Design the upright shaft on which a camera's yoke turns. Depths run down from the underside of the yoke's steel floor. That floor is 2 mm thick, with a 14.1 mm hole that has a flat 6.25 mm from its centre; above it come a 1 mm shim and an M12 x 1 nut, 4 mm thick.

An acetal belt pulley starts 2 mm down. Its hub is 4.5 mm long, with a 13.92 mm bore and a flat at 6.16 mm. Two ball bearings of 12 mm bore lie at 9 to 15 and 18 to 24 mm. Three leads, the thickest 2.5 mm with plugs 4.6 x 1.4 mm end-on, pass down the middle and turn sharply below, round a pressed-in bush with a 9.69 mm shank, 4 mm long. A hand can push with 100 N, 90.5 mm above the datum. The yearly need is 20,000.

Leads through the middle make this a tube. It is turned from free-cutting steel 11SMnPb30, with an 8 mm bore that passes the plugs with room to spare. The lower end is opened to 9.6 mm for the bush.

A 19 mm collar, 2 mm thick, bears under the floor, and the nut clamps from above. A short 14 mm spigot with a flat keys the floor. Below the collar, the pulley's seat has a flat too, and a knurled band (drawn plain) that grips the acetal when it warms. A circlip groove follows the hub.

The journal is 11.98 mm, so both bearings slip on, up to the step at 9 mm. A second circlip holds the lower one at 24 mm.

The weakest loaded section is the 10.5 mm thread relief. If it carried the whole moment of 8.9 N m, it would see 8,870 / 75 = 118 MPa, modest for this steel.

The part in CadQuery (millimetres):

```python
"""Pan shaft."""

import cadquery as cq

BEARING_D = 12
JOURNAL_D = BEARING_D - 0.02
BORE_D, COLLAR_D, HUB_D, FLAT = 8, 19, 14, 6.2
BUSH_D = 9.6
BUSH_L = 4
SPIGOT, RELIEF, THREAD_END, RELIEF_D = 1.8, 3.3, 8, 10.5  # thread M12 x 1
GROOVE_W, GROOVE_D = 1.1, {12: 11.5, 14: 13.4}  # circlips DIN 471
HUB_L = 4.5
THREAD_LEAD = 0.7
BREAK = 0.3
PAN_SHAFT = (2, 7, 15)


def shaft_end(collar, shank, journal):
    return collar + shank + journal + GROOVE_W + 1


def shaft(collar, shank, journal, pulley=False, bush=False):
    """A hollow shaft, drawn upside down, so that z is the depth below the floor's underside.

    Its collar bears on the floor at z = 0, and the nut clamps on the thread, at negative z.
    """
    step, end = collar + shank, shaft_end(collar, shank, journal)
    body = cq.Workplane("XY", origin=(0, 0, -THREAD_END)).circle(BEARING_D / 2).extrude(THREAD_END - RELIEF)
    for d, start, stop in ((RELIEF_D, -RELIEF, 0), (HUB_D, -SPIGOT, step),
                           (COLLAR_D, 0, collar), (JOURNAL_D, step, end)):
        body = body.union(cq.Workplane("XY", origin=(0, 0, start)).circle(d / 2).extrude(stop - start))
    body = body.faces(">Z").workplane().hole(BORE_D)
    if bush:
        body = body.faces(">Z").workplane().hole(BUSH_D, BUSH_L + 0.2)
    body = body.faces("<Z").edges().chamfer(THREAD_LEAD)
    body = body.faces(">Z").edges().chamfer(BREAK)
    for d, z in [(BEARING_D, step + journal)] + pulley * [(HUB_D, collar + HUB_L)]:
        body = body.cut(
            cq.Workplane("XY", origin=(0, 0, z)).circle(d).circle(GROOVE_D[d] / 2).extrude(GROOVE_W)
        )
    for z, length in [(-SPIGOT, SPIGOT)] + pulley * [(collar, shank)]:  # flats key the sheet and the pulley
        body = body.cut(
            cq.Workplane("XY", origin=(0, FLAT, z)).box(HUB_D, 2, length, centered=(True, False, False))
        )
    return body


result = shaft(*PAN_SHAFT, pulley=True, bush=True)
```
